An underwater arm turns on this hub, which carries its weight and a tilting moment of up to 15 N m. Heights are from the underside of the arm's yoke, which is bolted on top. The yoke has four M4 screws on a 22 mm circle, and two 4 mm pins that stand 4 mm out of it on an 18 mm circle, 45 degrees from the screws. Below, the hub turns in two plain bushes with a 32 mm bore; their 40 mm flanges are 14 mm apart over their outer faces, and the upper one supports the yoke. A drive disc, 26 mm across, lies from -8 to -15 mm. Its tenon, 24 x 5.94 mm and 5 mm high, brings up to 14.7 N m and must be free to shift 1 mm. The servo's case starts at -21.5 mm. Seawater; 80 a year.

The bushes should locate the hub and the disc should only turn it, so I keep those two jobs apart. The hub is a cup turned from 6061: a 31.8 mm journal, with a 40 mm rim starting 14.2 mm down. Yoke and rim hold the bushes' flanges between them with 0.2 mm of end play. The cup's 28 mm room clears the disc by 1 mm all round. That leaves a 1.9 mm wall, which sees only about 12 MPa from 15 N m.

The 7.5 mm roof has a slot 26 x 6 mm across it, so the tenon can slide 1 mm each way. At stall its flanks see about 68 MPa.

Two pins pass the torque to the yoke, at 14.7 / 0.018 = 820 N each. One enters a round hole, the other a radial slot that takes up any error in their spacing. The four M4 threads then only clamp. At 21 mm high, the hub clears the servo by 0.5 mm.

CAD program (FreeCAD, mm):

```python
"""Slew hub. Its top, z = 0, is screwed to the yoke. The slew bushes alone locate it; the slew disc's tenon turns it, and slides in the slot across its roof."""

import math
import FreeCAD as App
import Part
from FreeCAD import Vector

LEAD_IN = 0.5
DOWEL_PIN = 4
HORN_CIRCLE = 18
BRACKET_T = 10
SLEW_BUSH = (32, 36)
SLEW_FLANGE = (40, 2)
SLEW_PLAY = 0.2
HUB_H = 21
HUB_ROOF = 7.5
HUB_ROOM = 28
HUB_CIRCLE = 22
SLEW_TENON = (24, 6, 5)
KEY_FLOAT = 1
PIN_SLIDE = 0.03
PIN_SLOT = 1


def circle_of(count, diameter, start=0):
    angles = [math.radians(start + 360 * i / count) for i in range(count)]
    return [Vector(diameter / 2 * math.cos(a), diameter / 2 * math.sin(a), 0) for a in angles]


def turned(profile):
    """Revolves a profile of (radius, z) corners about z."""
    points = [Vector(x, 0, z) for x, z in profile]
    face = Part.Face(Part.makePolygon(points + points[:1]))
    return face.revolve(Vector(0, 0, 0), Vector(0, 0, 1), 360)


def holes(diameter, depth, places):
    """Holes that run down from each place."""
    return [Part.makeCylinder(diameter / 2, depth, p, Vector(0, 0, -1)) for p in places]


def slot(pitch, width, depth):
    """A slot along x that runs down from z = 0; pitch is between the centres of its ends."""
    x, y = pitch / 2, width / 2
    wire = Part.Wire([
        Part.LineSegment(Vector(-x, -y, 0), Vector(x, -y, 0)).toShape(),
        Part.Arc(Vector(x, -y, 0), Vector(x + y, 0, 0), Vector(x, y, 0)).toShape(),
        Part.LineSegment(Vector(x, y, 0), Vector(-x, y, 0)).toShape(),
        Part.Arc(Vector(-x, y, 0), Vector(-x - y, 0, 0), Vector(-x, -y, 0)).toShape(),
    ])
    return Part.Face(wire).extrude(Vector(0, 0, -depth))


def pin_seats(depth):
    """For two pins that another piece holds: a round hole, and a radial slot that takes up their pitch."""
    hole, slotted = circle_of(2, HORN_CIRCLE)
    diameter = DOWEL_PIN + PIN_SLIDE
    return holes(diameter, depth, [hole]) + [slot(PIN_SLOT, diameter, depth).translated(slotted)]


r, rim, shoulder = (SLEW_BUSH[0] - SLEW_PLAY) / 2, SLEW_FLANGE[0] / 2, -BRACKET_T - 2 * SLEW_FLANGE[1] - SLEW_PLAY
room = HUB_ROOM / 2
hub = turned([(0, 0), (r - LEAD_IN, 0), (r, -LEAD_IN), (r, shoulder), (rim, shoulder), (rim, -HUB_H), (room + LEAD_IN, -HUB_H), (room, LEAD_IN - HUB_H), (room, -HUB_ROOF), (0, -HUB_ROOF)])
hub = hub.cut(holes(4, HUB_ROOF, circle_of(4, HUB_CIRCLE, 45)))
hub = hub.cut(pin_seats(HUB_ROOF))
tenon_slot = slot(SLEW_TENON[0] + 2 * KEY_FLOAT - SLEW_TENON[1], SLEW_TENON[1], HUB_ROOF)
hub = hub.cut(tenon_slot.rotated(Vector(0, 0, 0), Vector(0, 0, 1), 90))

result = hub
Part.show(result)
```
